Drive trays lie one above another in a server, with 0.2 mm between them. This part closes the front gap electrically and covers the vented front. 300,000 a year.

Datum: front housing's rear face (y, backward positive), tray underside (z), tray middle (x). In mm:
- It is trapped between the plastic housing and a steel web; 0.1 is allowed between them.
- The housing has a recess 67.2 wide round its rear: floor at z 0.15 below and 15.8 above, reaching forward to y -10.9.
- The tray's top is z 16.8; the next tray's underside is z 17.0. Trays slide past in both directions and must not catch.
- Contacts at most 6 apart; no vent over 6 across.
- Air openings match the web's: 3.7 square, 4.5 pitch.
- Screws of 2.2 pass at (x -31.6, z 12.4) and (26.6, 8.4); light from two 0.75 fibres passes at x -27.45 and -25.35, z 1.135.

A contact that flattens to 0.2 mm above the tray and still springs back calls for thin, hard strip: stainless 301, 0.1 mm thick. One piece does both jobs. Its perforated panel lies between housing and web, and its top edge is folded back into 14 fingers at 4.9 mm pitch.

Each finger rises at 14° from the fold to a crown about 2.3 mm over the tray, so a tray entering above rides up a gentle slope. Fingers taper from 2.8 mm at the root to 2.1 mm at the crown. Flattened, they reach an estimated 600 MPa, to be tested.

Loose finger ends would catch when this tray slides under another. One strip therefore ties them all, and it ends just under the tray's top. A 0.5 mm band also ties them near the fold, holding them in line while the crowns are bent.

It comes from a progressive die, with bend radii of 0.4 mm and the fold made on slides.

The part in CadQuery (millimetres):

```python
"""Shield."""

from math import radians, tan
import cadquery as cq

HEIGHT = 16.8
MID = HEIGHT / 2
FOIL, FOIL_R = 0.1, 0.4
FINGERS, FINGER_PITCH, FINGER_ROOT, FINGER_CROWN = 14, 4.9, 2.8, 2.1
SHIELD_W = (FINGERS - 1) * FINGER_PITCH + FINGER_ROOT
SEAT_LOW, SEAT_HIGH = 0.15, HEIGHT - 2 * (FOIL + FOIL_R)  # the fold lies flush in its recess
FOLD_Y, FOLD_ANGLE, NOTCH_Y, CROWN_Y, TIE_Y, TIE_END = -9.8, 14, -9, -0.3, 3.1, (4.4, 16.7)
ROOT_WEB = (-9.8, -9.3)  # a band ties the fingers behind the fold while their crowns are bent
APEX_Y = FOLD_Y - (FOIL_R + FOIL / 2) / tan(radians(FOLD_ANGLE / 2))
SHIELD_LINE = [(FOLD_Y, SEAT_LOW - FOIL / 2), (FOIL / 2, SEAT_LOW - FOIL / 2),  # lower flange
               (FOIL / 2, SEAT_HIGH + FOIL / 2), (APEX_Y, SEAT_HIGH + FOIL / 2),
               (CROWN_Y, SEAT_HIGH + FOIL / 2 + (CROWN_Y - APEX_Y) * tan(radians(FOLD_ANGLE))), TIE_END]
SLOT_X = [(i - FINGERS / 2) * FINGER_PITCH for i in range(FINGERS + 1)]
SHEET = 0.76
LAMP_X = [-27.45, -25.35]
LAMP_MID = sum(LAMP_X) / 2
FIBRE_D = 0.75
FIBRE_Z = SHEET + FIBRE_D / 2
FIBRE_HOLE = 0.8
VENT, VENT_R, VENT_PITCH = 3.7, 0.5, 4.5
SCREW_HOLE = 2.6
SCREWS = [(-31.6, 12.4), (26.6, MID)]
SOLID = [(-1, 1), (11, 0)]  # places in the grid left without a vent, round the screws
VENTS = [(LAMP_MID + i * VENT_PITCH, MID + j * VENT_PITCH) for i in range(-1, 12) for j in (-1, 0, 1) if (i, j) not in SOLID]
SHIELD_HOLES = [(x, z, SCREW_HOLE) for x, z in SCREWS] + [(x, FIBRE_Z, FIBRE_HOLE) for x in LAMP_X]
DEPTH = 12


def left(p, q):
    """The unit normal to the left of the way from p to q."""
    d = (q - p).normalized()
    return cq.Vector(-d.y, d.x)


def strip(line, thickness, radius):
    """The section of a strip that is bent along this middle line."""
    points = [cq.Vector(*p) for p in line]
    half, bend = thickness / 2, radius + thickness / 2
    start = points[0] + left(points[0], points[1]) * half
    section = cq.Workplane("YZ").moveTo(start.x, start.y)
    for path in (points, points[::-1]):  # up one side and back along the other
        for a, p, b in zip(path, path[1:], path[2:]):
            m, n = left(a, p), left(p, b)
            turn = 1 if m.cross(n).z > 0 else -1
            centre = p + (m + n) * (turn * bend / (1 + m.dot(n)))
            reach = half - turn * bend
            begin, middle, end = [centre + v * reach for v in (m, (m + n).normalized(), n)]
            section = (section.lineTo(begin.x, begin.y)
                       .threePointArc((middle.x, middle.y), (end.x, end.y)))
        n = left(path[-2], path[-1])
        for corner in (path[-1] + n * half, path[-1] - n * half):
            section = section.lineTo(corner.x, corner.y)
    return section.close()


def span(x0, x1, y0, y1):
    """The corners of a rectangle."""
    return [(x0, y0), (x1, y0), (x1, y1), (x0, y1)]


root, crown = (FINGER_PITCH - FINGER_ROOT) / 2, (FINGER_PITCH - FINGER_CROWN) / 2
shield = strip(SHIELD_LINE, FOIL, FOIL_R).extrude(SHIELD_W / 2, both=True)

slot = (  # slots between the fingers
    cq.Workplane("XY", origin=(0, 0, SEAT_HIGH + 2 * FOIL))
    .polyline([(root, ROOT_WEB[1]), (crown, CROWN_Y), (crown, TIE_Y), (-crown, TIE_Y), (-crown, CROWN_Y), (-root, ROOT_WEB[1])])
    .close()
    .polyline(span(-root, root, -DEPTH, ROOT_WEB[0]))
    .close()
    .extrude(MID)
)
notch = (  # they run on under the fold
    cq.Workplane("XY", origin=(0, 0, SEAT_HIGH + 2 * FOIL))
    .polyline(span(-root, root, -DEPTH, NOTCH_Y))
    .close()
    .extrude(-MID)
)
slot = slot.union(notch)
for x in SLOT_X:
    shield = shield.cut(slot.translate((x, 0, 0)))

vents = cq.Workplane("XZ").pushPoints(VENTS).rect(VENT, VENT).extrude(-FOIL).edges("|Y").fillet(VENT_R)
shield = shield.cut(vents)
for x, z, d in SHIELD_HOLES:
    shield = shield.cut(cq.Workplane("XZ").center(x, z).circle(d / 2).extrude(-FOIL))

result = shield
```
